- Bottom of a bench spectrophotometer of at most 12 kg. Datum in mm: bench z 0, x from the middle, y forward from the rear.
- Optical plate: underside z 68, 5 mm holes at (6,70) (−198,191) (−195,332) (150,156) (186,328) (−20,345). Top case meets the base at z 74.
- On the floor: supplies 159 × 97 × 30 at (98,90) and 70 × 100 × 35 at (−17,235). Each has two M3 threads underneath, about its centre: 78 mm apart along x in the first, 80 mm along y in the second.
- Fan, 80 mm square: outer face x 216, centre y 68, z 62, drawing outside air.
- Main board, x −206 to −30, y 32.5 to 165, enters from below. Its sockets, x −201 to −60 round z 30, project outside from y 32 to 26, so it enters 9.5 mm forward.
- Steel plate, 1 mm, carries the main board and shuts the hatch from below: x −215 to −21, y 27 to 184, top z 7. Six screw holes at x −211 and −25, y 38, 104 and 170.
- Mains inlet plate: 56 × 1.2 mm, centred x 10, outer face y −3.2, foot z 34.
- Spill outlets: Ø8.6 at (150,196), ending z 60; Ø11 at (189,124), ending z 46. Spills must reach the bench, never the electrics.
- Rubber feet: 7 mm high.
- IEC 61010-1, 5 to 40 °C. 1,500 a year.

Mains parts, a spill path and many fixing points have to share one floor. At 1,500 a year a mould is affordable and forms them all at once. The material is flame-retardant ABS V0, with mostly 3 mm walls.

Two standpipes rise from the floor to z 64, above both supplies. The well's outlet ends 4 mm inside one and the hose 18 mm inside the other, so spills fall through to the bench. The bores taper from 14.4 to about 12.4 mm, which still passes the 11 mm hose.

Six posts carry the optical plate. They are cored from below to avoid thick lumps, and each holds an 11 mm deep screw boss.

The hatch runs from y 35 to 176. Entering 9.5 mm forward, the board's front edge reaches 165 + 9.5 = 174.5 mm, so it passes and then slides back to put its sockets through the window.

The fan's slots are at most 3.5 mm wide, too narrow for a finger. Four tongues at the seam locate the top case sideways, with about 0.3 mm of play at each wall. They don't hold it fore and aft: a peg under the case does, in a 5 mm hole of the optical plate at (16,205).

The part in build123d (millimetres):

```python
"""Base."""

from functools import cache
from build123d import *

ADD, CUT, KEEP = Mode.ADD, Mode.SUBTRACT, Mode.INTERSECT


def square(pitch, centre=(0, 0), across=None):
    return [(centre[0] + i * pitch / 2, centre[1] + j * (across or pitch) / 2) for j in (-1, 1) for i in (-1, 1)]


WALL = 3
FLANGE = 2.5
DRAFT = 1
HALF, CORNER_Y, FRONT_Y, PLINTH_IN = 227.5, 348, 381, 7.5
FLOOR = 7
BAND = 32
SEAM = 74
WAVE = [(HALF, 37.5), (135, 36), (-25, 59), (-185, 83)]  # rear edge of the band, in plan
DRAINS = [(189, 124), (150, 196)]
PIPE_Z = 64
INLET_X = 10
FRAME_W = 64
FRAME_Y = -7
FRAME_FOOT = 31
PLATE_Y = -3.2
PLATE_T = 1.2
FAN_X, FAN_Y, FAN_Z, FAN_PITCH = 216.1, 68, 62, 71.5
FAN_HOLES = square(FAN_PITCH, (FAN_Y, FAN_Z))
PORT_Y = 32.2
PORT_WINDOW = (-201, -58, 20, 44)
POSTS = [(6, 70), (-198, 191), (-195, 332), (150, 156), (186, 328), (-20, 345)]
BASE_GATE = (30, 190)
BED_T = 6
UNDER = SEAM - BED_T
HATCH = (-207, -29, 35, 176)
PLATE_SCREWS = [(x, y) for x in (HATCH[0] - 4, HATCH[1] + 4) for y in (38, 104, 170)]
SUPPLY, LAMP_SUPPLY = (98, 90), (-17, 235)
SUPPLY_SCREWS = [(SUPPLY[0] + dx, SUPPLY[1]) for dx in (-39, 39)] + [(LAMP_SUPPLY[0], LAMP_SUPPLY[1] + dy) for dy in (-40, 40)]


def pull(sketch, amount, draft=0, mode=ADD, on=Plane.XY):
    """Extrudes a sketch from a plane; it narrows by the draft on its way."""
    solids = [Solid.extrude(face, (0, 0, amount)) for face in sketch.faces()]
    if draft:
        solids = [s.draft([f for f in s.faces() if abs(f.normal_at().Z) < 0.5], Plane.XY, draft if amount > 0 else -draft) for s in solids]
    add([on * s for s in solids], mode=mode)


def prism(points, z0, z1, draft=0, r=0, grow=0, mode=ADD, on=Plane.XY):
    with BuildSketch() as s:
        Polygon(*points, align=None)
        if grow:
            offset(amount=grow, kind=Kind.INTERSECTION)
        if r:
            fillet(s.vertices(), r)
    pull(s.sketch, z1 - z0, draft, mode, on.offset(z0))


def block(x0, x1, y0, y1, *args, **more):
    prism([(x0, y0), (x1, y0), (x1, y1), (x0, y1)], *args, **more)


def posts(places, d, z0, z1, draft=0, mode=ADD, on=Plane.XY):
    with BuildSketch() as s:
        with Locations(*places):
            Circle(d / 2)
    pull(s.sketch, z1 - z0, draft, mode, on.offset(z0))


def holes(places, d, z0, z1, draft=0, on=Plane.XY):
    posts(places, d, z0, z1, draft, CUT, on)


SIDE, REAR = Plane.YZ, Plane.XZ  # sketches in (y, z) run along +x, those in (x, z) along -y


@cache
def main_plan(d):
    with BuildSketch() as s:
        with BuildLine():
            step = Line(*WAVE[:2])
            for point in WAVE[2:]:
                step = TangentArc(step @ 1, point, tangent=step % 1)
            step = Line(step @ 1, step @ 1 + (step % 1) * ((-HALF - WAVE[-1][0]) / (step % 1).X))
            Line(step @ 1, (-HALF, CORNER_Y))
            ThreePointArc((-HALF, CORNER_Y), (0, FRONT_Y), (HALF, CORNER_Y))
            Line((HALF, CORNER_Y), WAVE[0])
        make_face()
        if d:
            offset(amount=-d, kind=Kind.INTERSECTION)
    return s.sketch


@cache
def plinth_plan(d):
    with BuildSketch() as s:
        add(main_plan(PLINTH_IN + d))
        with Locations((0, d)):
            Rectangle(2 * (HALF - PLINTH_IN - d), 150, align=(Align.CENTER, Align.MIN))
    return s.sketch


@cache
def base_form(d):
    with BuildPart() as band:
        pull(main_plan(d), BAND + d - SEAM, DRAFT, on=Plane.XY.offset(SEAM))
        holes([(118, BAND - 644)], 2 * (650 + d), -300, -400, on=REAR)  # finger room under the lid's side
    with BuildPart() as p:
        pull(plinth_plan(d), FLOOR + d - SEAM, DRAFT, on=Plane.XY.offset(SEAM))
        prism([(-7, 60), (-7, -10), (42, -10)], -HALF, HALF, grow=d, mode=CUT, on=SIDE)
        fillet(p.edges().sort_by_distance((0, 0, 50))[0], 12 - d)
        add(band.part)
        block(INLET_X - FRAME_W / 2, INLET_X + FRAME_W / 2, FRAME_Y, 38, SEAM, FRAME_FOOT + d, DRAFT, grow=-d)
        block(48.5, 188, 5, 45, 60, FLOOR + d, DRAFT, grow=-d)
        block(46, 196, -20, 19, 0, SEAM - FLANGE + d, DRAFT, grow=d, mode=CUT)  # rating plate's recess
        for x in (71, 167):
            block(x - 8, x + 8, 5, 30, SEAM, SEAM - 7.5 + d, DRAFT, grow=-d)
        block(-203, -54, -20, 28.2, 0, 48 + d, DRAFT, grow=d, mode=CUT)  # ports' recess
        holes([(-214.5, 6.5), (-29, 6.5)], 4.5 + 1.6 * d, 0, 46 + d, DRAFT)
        holes(POSTS, 14 + 2 * d, 0, UNDER - WALL + d, DRAFT)
    return p.part


def grille_slots(mode=CUT, start=214):
    with BuildSketch() as s:
        with Locations((FAN_Y + 5, FAN_Z)):
            with GridLocations(6, 0, 11, 1):
                Rectangle(3.2, 90)
        with Locations((FAN_Y + 2, FAN_Z)):
            Circle(38, mode=KEEP)
        with Locations((FAN_Y, FAN_Z - 1.5)):
            Rectangle(90, 5, mode=CUT)
    pull(s.sketch, 60, -0.6, mode, SIDE.offset(start))


def inlet_frame(end, window, pad):
    """Half of the inlet's frame: window, middle pad, and two ribs that make a slot for the plate."""
    way = 1 if end > SEAM else -1
    block(INLET_X - 7.5, INLET_X + 7.5, FRAME_Y - 0.5, FRAME_Y + 2.5, window, pad, DRAFT)
    inlet_window(window)
    for side in (-1, 1):
        x = INLET_X + side * (FRAME_W / 2 - 4.5)
        block(x - 3, x + 3, PLATE_Y + PLATE_T + 0.1, PLATE_Y + 3.6, end - 2 * way, end - 19 * way, 0.6)


def inlet_window(end, mode=CUT):
    block(INLET_X - 25, INLET_X + 25, FRAME_Y - 3, FRAME_Y + 5.5, SEAM, end, DRAFT, mode=mode)


def port_window(mode=CUT):
    block(*PORT_WINDOW, -PORT_Y, 60, -DRAFT, mode=mode, on=REAR)


def fan_countersinks(mode=CUT):
    posts(FAN_HOLES[:2], 5.2, FAN_X - 1, FAN_X + 1.2, mode=mode, on=SIDE)
    posts(FAN_HOLES[:2], 5.2, FAN_X + 1.2, FAN_X + 3.4, -45, mode, SIDE)


def drain_bores(mode=CUT):
    """Two standpipes lead spills past the electrics to the bench"""
    posts(DRAINS, 14.4, FLOOR, PIPE_Z, DRAFT, mode)


with BuildSketch() as legs:
    with Locations((-222, 47), (222, 47)):
        Rectangle(20, 32)
    with Locations((-206, 338), (206, 338)):
        Rectangle(60, 80)
    add(plinth_plan(1.3), mode=KEEP)
    add(plinth_plan(1.3 + WALL), mode=CUT)
with BuildSketch() as seams:
    with Locations((-14, 370), (-114, 370)):
        Rectangle(2.4, 30)
    add(plinth_plan(2.5), mode=CUT)
with BuildPart() as p:
    add(base_form(0))
    add(base_form(WALL), mode=CUT)
    pull(legs.sketch, 0.5 - FLOOR, DRAFT, on=Plane.XY.offset(FLOOR))
    pull(seams.sketch, 24, 0.6, CUT, Plane.XY.offset(FLOOR - 1))
    posts([BASE_GATE], 5, FLOOR, 0.5, DRAFT)
    inlet_frame(FRAME_FOOT, 42, FRAME_FOOT - 3)
    for x, y in square(2 * (HALF - 5.2), (0, 228), 124):  # tongues that locate the top case sideways
        block(x - 2.3, x + 2.3, y - 1.3, y + 1.3, BAND + 2, SEAM + 5, 0.6)
        block(*sorted((x, x * 1.016)), y - 1.3, y + 1.3, BAND + 2, SEAM, 0.6)
    posts(POSTS, 8.4, UNDER - WALL, UNDER - 11, DRAFT)
    holes(POSTS, 3.3, UNDER - 11, UNDER)
    block(*HATCH, FLOOR, FLOOR + WALL, r=2, mode=CUT)
    posts(PLATE_SCREWS, 6.6, FLOOR + WALL, FLOOR + 10, DRAFT)
    holes(PLATE_SCREWS, 2.4, FLOOR + 10, FLOOR, 0.6)
    posts(DRAINS, 19.4, FLOOR + WALL, PIPE_Z, DRAFT)
    drain_bores()
    block(-210.2, -206.2, 6, 17, 20, 52, mode=CUT)
    holes(SUPPLY_SCREWS, 3.4, FLOOR, FLOOR + WALL)
    port_window()
    grille_slots()
    fan_countersinks()

result = p.part
```
